A fixed wall separates the two air spaces of a vane motor. The gap all round that wall needs a seal.

- Measure from the axis and the chamber's floor. The bore has 17 mm radius and the chamber is 37.5 high. Its outer corners slope over 0.9 mm of radius and 1.56 of height. It is made in two halves, which meet 19 mm above the floor, and the bore's edges there are sharp.
- The hub turns against the inner edge. It has 6.5 mm radius, and 8.9 over the last 1.4 mm at each end, joined at 45°.
- The wall has a groove right round it, 2.3 mm wide. The groove's floor lies 1.7 mm from bore and end faces, and 1.8 mm from the hub.
- Pressure up to 1.0 MPa from either side; proof 1.5 MPa.
- The hub swings 90° a stroke, for 10 million strokes, greased once, at 5 to 60 °C.
- It is fitted by hand before the wall goes into the chamber. 1,500 a year.

The sealing line is a closed frame with bends, and cut cord would leave a joint in it. One moulded nitrile frame has none.

Its outline follows bore, hub and end faces, 0.3 mm oversize everywhere. The opening is 0.15 mm tight on the groove's floor all round, so the frame is stretched on and stays put while the wall is lowered in. Along the bore the band is 2.15 mm high in 1.7 mm of room, a squeeze of about 21%.

The section is 1.6 mm wide in a 2.3 mm groove. Rubber then fills about 3.35 of 3.9 mm², which leaves room for it to spread when squeezed. Chamfers of 0.3 mm on the outer edges narrow the band that rubs. They run along the way in, so it is the sloped corners alone that lead the frame into each half of the bore.

Compression moulding suits this flat shape. The parting lies at the edge of the sealing band, so flash stays off the rubbing face.

The part in FreeCAD (millimetres):

```python
"""Divider seal. A frame stretched into the divider's groove, drawn free: SQUEEZE into bore, hub and end faces."""

import math
import FreeCAD as App
import Part
from FreeCAD import Vector

EDGE = 0.3
CHAMBER_D, HUB_D, CHAMBER_LOW, CHAMBER_HIGH = 34, 13, 21, 16.5  # together the chamber's height
CORNER_W, CORNER_ANGLE = 0.9, 30  # the seals' lead-in; a chamfer at the joint would let air round them
FLARE_D, FLARE_H = 17.8, 1.4  # the hub flares at each end
CHAMBER_L = CHAMBER_LOW + CHAMBER_HIGH
SQUEEZE = 0.3
DIVIDER_GAP = 0.2
DIVIDER_HUB_GAP = 0.3
SEAL_GROOVE_H = 1.5
SEAL_W = 1.6
SEAL_STRETCH = 0.15


def bore_line(inset):
    """The chamber's wall from floor to ceiling, with its two sloped corners, moved inward by inset."""
    slope = math.radians(CORNER_ANGLE)
    wall, end = CHAMBER_D / 2 - inset, CHAMBER_D / 2 - CORNER_W - inset * math.tan(math.pi / 4 - slope / 2)
    knee = inset + (wall - end) / math.tan(slope)
    return [(end, inset), (wall, knee), (wall, CHAMBER_L - knee), (end, CHAMBER_L - inset)]


def hub_line(out, low, high):
    """The outline of the hub and its nitrile flares from z = low to high, moved outward by out."""
    wide, slim, knee = FLARE_D / 2 + out, HUB_D / 2 + out, FLARE_H + out * math.tan(math.radians(22.5))
    waist = knee + wide - slim
    return [(wide, low), (wide, knee), (slim, waist), (slim, CHAMBER_L - waist), (wide, CHAMBER_L - knee), (wide, high)]


def seal_frame(inset):
    """The room between hub, bore and end faces, less inset all round, as (y, z) about the chamber's middle."""
    outline = [*hub_line(inset + (DIVIDER_HUB_GAP - DIVIDER_GAP) * (inset > 0), inset, CHAMBER_L - inset), *bore_line(inset)[::-1]]
    return [(-r, z - CHAMBER_L / 2) for r, z in outline]


def plate(outline, width):
    """A plate with the given (y, z) outline, centred on x = 0."""
    points = [Vector(-width / 2, y, z) for y, z in outline]
    return Part.Face(Part.makePolygon(points + points[:1])).extrude(Vector(width, 0, 0))


seal = plate(seal_frame(-SQUEEZE), SEAL_W)
rims = [e for e in seal.Edges if abs(e.CenterOfMass.x) > SEAL_W / 4]
seal = seal.makeChamfer(EDGE, rims)
seal = seal.cut(plate(seal_frame(DIVIDER_GAP + SEAL_GROOVE_H + SEAL_STRETCH), 2 * SEAL_W))

result = seal
Part.show(result)
```
